Where a cable bundle leaves the hollow shoulder of a robot arm, it comes out through a 28 mm opening. This part, used in pairs, closes the opening round the bundle.

- Datum: the shoulder axis, on which the bundle comes out.
- Recess in the arm: 60 mm across, 12.5 mm deep, flat floor, with four M3 threads on a 49 mm circle, 90° apart. Midway between two of them a notch, 17 mm wide and 8.5 mm deeper than the floor, runs outward from 20.5 mm off the axis; the bundle leaves through it.
- Bundle: 14.6 mm across its braided sleeve; it bends away just outside and must not be pinched.
- Must go on and come off with the bundle in place, its ends connected.
- Load: only the touch of the cables. Dry, dusty hall.
- Two per arm, 400 a year, preferably all alike.

A closed ring could not be fitted over a connected bundle, so the ring is split across its middle, and each half is the same piece turned round. One drawing then serves all 400.

With almost no load, 1.52 mm sheet is enough. A laser cuts the flat shape from 5052 in one pass, with no bends or threads.

The outer radius is 29.5 mm, which leaves 0.5 mm all round in the recess. The hole for the bundle is 17 mm across, 2.4 mm more than the sleeve, which leaves it room where it starts to bend away. Each half stops 0.4 mm short of the split line, and the two never press on each other.

The bundle twists as the shoulder turns, and rubs on the edge of the hole and on the rim over the notch. Edges left sharp from the laser could wear through the sleeve to the power leads, so the whole outline of each half, hole included, has a 0.5 mm radius on both faces. That leaves 0.52 mm of the sheet's edge straight. The laser cuts the four corners at the split to a 1 mm radius. A corner-rounding cutter then follows the outline on one face and on the other, with the plate held by its two screw holes. Those are only deburred: the bundle doesn't reach them, and the screw heads keep their full seat.

Two 3.4 mm holes at ±45° from the middle of each half match the arm's four threads and hold the half near both ends.

The part in build123d (millimetres):

```python
"""Cable plate. One half of the split plate round the harness in the shoulder ring."""

import math
from build123d import *

SHEET = 1.52
CLEAR = {3: 3.4, 4: 4.5, 5: 5.5, 6: 6.6, 10: 11}


def ring(pcd, count, start=0, about=(0, 0)):
    angles = [math.radians(start + 360 * k / count) for k in range(count)]
    return [(about[0] + pcd / 2 * math.cos(a), about[1] + pcd / 2 * math.sin(a)) for a in angles]


def polar(r, angle, about=(0, 0)):
    return ring(2 * r, 1, angle, about)[0]


RECESS_D = 60
SPLIT_HOLE = 17
SPLIT_SCREWS = ring(49, 4)
EDGE_R, CORNER_R = 0.5, 1  # the bundle rubs on the edges; the corners are those at the split
SIDES = {"+x": (1, 0, 0), "-x": (-1, 0, 0), "+y": (0, 1, 0), "-y": (0, -1, 0), "+z": (0, 0, 1), "-z": (0, 0, -1)}
CUT, KEEP = Mode.SUBTRACT, Mode.INTERSECT


def point(side, level, spot=(0, 0)):
    u, v = spot
    return {"x": (level, u, v), "y": (u, level, v), "z": (u, v, level)}[side[-1]]


def plane(axis, level):
    return {"x": Plane.YZ.offset(level), "y": Plane.XZ.offset(-level), "z": Plane.XY.offset(level)}[axis]


def outline(corners, inset=0):
    """A polygon of (u, v, corner radius), its sides moved inward by inset."""
    spots = [Vector(u, v) for u, v, _ in corners]
    hand = math.copysign(1, sum(a.cross(b).Z for a, b in zip(spots, spots[1:] + spots[:1])))
    bends = []
    for before, here, after, (*_, r) in zip(spots[-1:] + spots, spots, spots[1:] + spots[:1], corners):
        a, b = (here - before).normalized(), (after - here).normalized()
        turn = math.atan2(a.cross(b).Z, a.dot(b))
        inner = (b - a).normalized()
        move = inset * math.copysign(1, turn * hand)
        here, r = here + inner * move / math.cos(turn / 2), r and max(r - move, 0.5)
        reach = r * math.tan(abs(turn) / 2)
        bends.append((here - a * reach, here + inner * (r / math.cos(turn / 2) - r), here + b * reach))
    edges = []
    for (start, middle, end), (following, *_) in zip(bends, bends[1:] + bends[:1]):
        if (end - start).length > 1e-6:
            edges.append(Edge.make_three_point_arc(start, middle, end))
        if (following - end).length > 1e-6:
            edges.append(Edge.make_line(end, following))
    face = Face(Wire(edges))
    return face if face.normal_at().Z > 0 else -face


def oblong(u0, u1, v0, v1, r=0):
    return outline([(u0, v0, r), (u1, v0, r), (u1, v1, r), (u0, v1, r)])


def discs(spots, d):
    with BuildSketch(mode=Mode.PRIVATE) as sketch:
        with Locations(*spots):
            Circle(d / 2)
    return sketch.sketch


def slab(sketch, axis, start, end, taper=0, mode=Mode.ADD):
    """Extrudes a sketch along an axis from one level to another; with taper it narrows on the way."""
    way = Vector(SIDES["+" + axis]) * math.copysign(1, end - start)
    solids = extrude((plane(axis, start) * sketch).faces(), abs(end - start), dir=way, mode=Mode.PRIVATE).solids()
    if taper:
        neutral = Plane(point(axis, start), z_dir=way)
        solids = [s.draft([f for f in s.faces() if abs(f.normal_at().dot(way)) < 0.5], neutral, taper) for s in solids]
    add(solids, mode=mode)


def flat(shape, thickness, *holes):
    with BuildPart() as plate:
        slab(shape, "z", 0, thickness)
        for hole in holes:
            slab(hole, "z", 0, thickness, mode=CUT)
    return plate.part


with BuildSketch() as shape:
    Circle(RECESS_D / 2 - 0.5)
    Circle(SPLIT_HOLE / 2, mode=CUT)
    add(oblong(0.4, RECESS_D, -RECESS_D, RECESS_D), mode=KEEP)
    fillet([v for v in shape.vertices() if v.X < 1], CORNER_R)

with BuildPart() as rounded:
    add(flat(shape.sketch, SHEET, discs([polar(math.hypot(*SPLIT_SCREWS[0]), a) for a in (-45, 45)], CLEAR[3])))
    # The outline on both faces; the screw holes are only deburred, to seat the heads
    fillet([edge for face in rounded.faces().filter_by(Axis.Z) for edge in face.outer_wire().edges()], EDGE_R)

result = rounded.part
```
